- Job: upright between a cabinet's glass door and its drawer column. It holds the column's cladding, under 5 kg, and hand loads.
- Datum: lower end, on the post's axis.
- Below, at 0, and above, at 1250.5 mm: 30 mm wide rails. An M6 screw on the axis reaches 14 mm in from each.
- Right side, at 635.5: the end of a 30 mm rail with an M6 thread on its axis, starting 15 mm from the post's axis.
- Left side, 15 mm from the axis: a panel lip with M5 fixings at 25.5, 175.5, 325.5, 475.5, 775.5, 925.5 and 1075.5, and a switch at 1214.5 and 1236.5.
- Rear side, 15 mm from the axis: a liner with M5 fixings at 702.5 and 1158.5. Fixings shift a little at fitting.
- A drawer passes on the right; stay within 20 mm of the axis there.
- Indoor air; 24 a year.

Eleven M5 fixings on two faces, all needing some adjustment, decide this post. A 30 x 30 mm slotted profile in 6063-T6 takes sliding nuts anywhere along its faces, so none of the eleven needs a hole. Solid bar would need every one drilled and tapped, and would allow no shift.

The profile is sawn to 1250.5 mm. Its 5 mm core hole is tapped M6 for 18 mm at both ends, which leaves room beyond the 14 mm that the screws reach.

Only the side rail needs cross-drilling. A 6.6 mm hole goes right through at 635.5 mm. On the left it is opened to 10.5 mm through the slot's lips, because a 10 mm screw head won't pass the 8.2 mm slot. The head then bears on the core and stays below the face, so the panel lip lies flat over it.

A drilling jig places the hole, and anodising finishes the post.

The part in CadQuery (millimetres):

```python
"""Door post. It stands at its height in the cabinet: its lower end, the brief's 0, is at z = 716.5. Left is -x, and the rear is +y."""

import cadquery as cq

CLEAR = {2: 2.4, 2.5: 2.9, 3: 3.4, 4: 4.5, 5: 5.5, 6: 6.6}  # clearance holes by thread
HEIGHT = 2000
SILL_Z = 720
THIN = 1.5
THICK = 2
SKIN_TOP = HEIGHT - THIN
PROFILE, SLOT, SLOT_LIP, SLOT_ROOM, CORE, CORE_HOLE, WEB = 30, 8.2, 1.8, 21, 12.4, 5, 1.1
HALF = PROFILE / 2
DECK_Z, HATCH_RAIL_Z, TOP_Z = SILL_Z - THIN - THICK - HALF, 1352, SKIN_TOP - THIN - HALF
END_THREAD, KEY_HOLE = 18, 10.5  # M6 in the cores, and the way for its head through the lips


def profile_section():
    """Corners of the slotted profile's outline."""
    lip, room, core = HALF - SLOT_LIP, SLOT_ROOM / 2, CORE / 2
    slot = [(SLOT / 2, HALF), (SLOT / 2, lip), (room, lip), (room, room + WEB), (core - WEB, core)]
    side = [(HALF - 1, HALF), *slot, *((-u, v) for u, v in slot[::-1]), (1 - HALF, HALF)]
    return [(u * c - v * s, u * s + v * c) for c, s in ((1, 0), (0, 1), (-1, 0), (0, -1)) for u, v in side]


span = (DECK_Z + HALF, TOP_Z - HALF)

result = (
    cq.Workplane("XY", origin=(0, 0, span[0]))
    .polyline(profile_section())
    .close()
    .extrude(span[1] - span[0])
    .faces(">Z")
    .workplane()
    .hole(CORE_HOLE)
    .faces(">Z")
    .workplane()
    .hole(6, END_THREAD)
    .faces("<Z")
    .workplane()
    .hole(6, END_THREAD)
    .copyWorkplane(cq.Workplane("ZY", origin=(-HALF, 0, 0)))
    .pushPoints([(HATCH_RAIL_Z, 0)])
    .cboreHole(CLEAR[6], KEY_HOLE, SLOT_LIP + 1)
)
```
